A pin in each plug-in surge unit reports that the unit is present and sound. It cannot reach the microswitch, so a lever in the base must carry its movement there. Each of the four poles has one; we build 240,000 a year.

Positions in mm from the pole's middle (right), the rail's face (ahead) and centre line (up).
- Bearings: blind bores of 2.25 at 7.7 ahead, 31 up; their mouths at ±5.7, their ends at ±7.6.
- Pin: 4.8 to 6.3 right, 2 high, at height 0. It stands 10.2 ahead and pushes towards the rail with 0.7 N; when the unit trips it retreats 2.6.
- Switch button: 1.5 left, 22.3 up, pressed at 5.5 ahead, travel 0.7. Its own spring returns the lever. The switches slide in from the left after the lever.
- Live strap and socket: ±4 wide, 1.8 to 11.6 up, in the direct path.
- A wall stands 8.4 ahead, above height 13.
- Rivet boss: 6.6 across, 3.3 ahead, 28.7 up, right across the pole behind the lever.
- Front wall: 11.8 to 13 ahead. Its opening for the pin is 3.2 high at height 0, and the lever's foot swings into it.

The pin moves 2.6 mm but pushes with only 0.7 N, while the button's whole travel is 0.7 mm. Hanging the lever from the top bearings suits both. The pin acts 31 mm below the axle and the button 8.7 mm below it, so the button can receive 0.7 × 31 / 8.7 = 2.5 N. When the pin retreats, the lever tilts and bears on edges: the pin's lower one, 32 mm below the axle, and the upper one of the button's flat tip, 8.2 mm below it. The button therefore comes out by 2.6 × 8.2 / 32 = 0.67 mm. That is enough, as a snap-action switch changes back before its button is fully out.

The live strap blocks the middle. The lever is therefore a broad plate down to 12.4 mm above the rail's centre line, then a single leg 1.5 mm thick that passes 0.8 mm to the right of the strap. The leg leans forward to meet the pin.

The axle is moulded in one with the plate: 2 mm thick and 14.9 mm long in bores that end 15.2 mm apart. It drops into one bore, and the next base section closes over the other end.

A ramp 1 mm high on the left edge presses each button in as the switches slide past. PA6 V0, injection moulded, insulates beside the live strap and turns freely without grease.

The part in build123d (millimetres):

```python
"""Signal lever."""

from build123d import *

PITCH = 17.8
DRAFT = 0.6
PIN_X = (4.8, 6.3)
PIN_END = -10.2
BOARD_Y = 1.2
SWITCH_H = 6.5
PIVOT = (-7.7, 31)
KNEE = (-6.6, 12.4)
AXLE_D = 2
BUTTON_Y = BOARD_Y - SWITCH_H - 0.2
CUT = Mode.SUBTRACT


def rect(u0, u1, v0, v1):
    return [(u0, v0), (u1, v0), (u1, v1), (u0, v1)]


def prism(outline, start, end, mode=Mode.ADD, taper=DRAFT, plane=Plane.YZ, play=0):
    """Extrudes an outline from start to end along the plane's normal; it narrows by the draft."""
    with BuildPart(mode=Mode.PRIVATE) as feature:
        with BuildSketch(plane.offset(start)):
            Polygon(*outline, align=None)
            if play:
                offset(amount=play, kind=Kind.INTERSECTION)
        way = plane.z_dir * (1 if end > start else -1)
        extrude(amount=abs(end - start), dir=way)
        if taper:
            walls = [f for f in feature.faces() if abs(f.normal_at().dot(way)) < 0.5]
            draft(walls, Plane(plane.offset(start).origin, z_dir=way), taper)
    return add(feature.part, mode=mode)


# Hangs from its axle, passes beside the line socket and presses the microswitch
y, z = PIVOT
with BuildPart() as lever:
    prism([(y - 0.2, z), (y + 0.85, z), (y + 0.85, 27), (BUTTON_Y, 25), (BUTTON_Y, 18.8), (-4, 14), (-4, KNEE[1]), KNEE, (y - 0.2, 28)],
          -5.5, PIN_X[1], taper=0)
    prism([KNEE, (-4, KNEE[1]), (y + 0.5, -1.2), (PIN_END, -1.2), (PIN_END, 1.2), (-9.4, 1.2)], *PIN_X, taper=0)
    prism(rect(PIN_END, y + 0.5, -1.2, 1.2), PIN_X[0] - 1, PIN_X[0], taper=0)
    prism(rect(y - 2, y + 2, z - 2.5, z + 2), 5.5, PIN_X[1], CUT, 0)
    prism([(-5.5, BUTTON_Y - 1), (-2.7, BUTTON_Y), (-5.5, BUTTON_Y)], 18.8, 27, CUT, 0, Plane.XY)  # ramp for the buttons as the board slides in
    with Locations((0, y, z)):
        Cylinder(AXLE_D / 2, PITCH - 2.9, rotation=(0, 90, 0))

result = lever.part
```
